A motor's rotor hub must stand exactly 9.1 mm ahead of the ball bearing that locates its shaft, and this part keeps that distance. The shaft is 3.996 mm across; the bearing's inner ring is 5.5 mm outside with a bore edge rounded to 4.4 mm, its fixed shield begins at 5.8 mm, and a fixed 13 mm bore surrounds the rest. Spur gears give no thrust, so the axial load is only the rotor's weight, about 0.3 N, and a light magnetic pull, at 3,720 rpm; 5,000 a year.

The load is tiny, so what counts is length, square ends and staying clear of the fixed shield. A plain sleeve turned and parted from 6061-T6 bar gives that at little weight.

The outside is 5.7 mm, just under the shield's 5.8 mm. With its edges broken by 0.15 mm, the end face is 5.4 mm across and bears on the inner ring alone.

The bore is 4.05 mm, about 0.05 mm over the shaft. That leaves a film for adhesive, so the spacer stays on the shaft when the rotor is lowered into its bearing. Chamfers of 0.3 mm in the bore help it on and still leave a contact ring nearly 0.4 mm wide.

CAD program (FreeCAD, mm):

```python
"""Bearing spacer."""

import FreeCAD as App
import Part
from FreeCAD import Vector

LEAD = 0.3  # lead-in chamfer
EDGE = 0.15  # broken edge
HUB_W = 4
SHEET_T, SHEETS = 0.35, 28
STACK_H = SHEET_T * SHEETS
MAGNET_H = 10
MAGNET_BIAS = 0.3  # the magnets stand ahead of the stack, and their pull preloads the rotor bearing
BELL_RECESS = 2
SPACER_D, SPACER_BORE = 5.7, 4.05  # from the bell to the rotor bearing's inner ring
FLOOR_T, BOARD_GAP, BOARD_T, BOARD_ROOM, BULKHEAD_T = 1.2, 2, 1, 5.4, 1.2
STATOR_SEAT_H = 2.4
HUB_LIP_T = 0.6
CLIP_ROOM_H = 2.1
Z_BOARD = FLOOR_T + BOARD_GAP
Z_SLEEVE = Z_BOARD + BOARD_T
Z_BULKHEAD = Z_SLEEVE + BOARD_ROOM
Z_MOTOR_FLOOR = Z_BULKHEAD + BULKHEAD_T
Z_HUB_REAR = Z_BULKHEAD + CLIP_ROOM_H + HUB_LIP_T
Z_STATOR = Z_MOTOR_FLOOR + STATOR_SEAT_H
Z_MAGNET = Z_STATOR + (STACK_H - MAGNET_H) / 2 + MAGNET_BIAS
Z_BELL = Z_MAGNET + MAGNET_H
SPACER_H = Z_BELL + BELL_RECESS - Z_HUB_REAR - HUB_W


def wall(diameter, height, edge=0):
    """The outline of a plain cylinder or bore with both edges broken."""
    # a negative edge widens the ends, as a bore needs
    r = diameter / 2
    e = abs(edge)
    return [(r - edge, 0), (r, e), (r, height - e), (r - edge, height)]


def half_section(outside, inside):
    """Half the section of a turned piece, on the XZ plane."""
    corners = outside + inside[::-1]
    points = [Vector(x, 0, z) for x, z in corners]
    return Part.Face(Part.makePolygon(points + points[:1]))


section = half_section(wall(SPACER_D, SPACER_H, EDGE), wall(SPACER_BORE, SPACER_H, -LEAD))
spacer = section.revolve(Vector(0, 0, 0), Vector(0, 0, 1), 360)

result = spacer
Part.show(result)
```
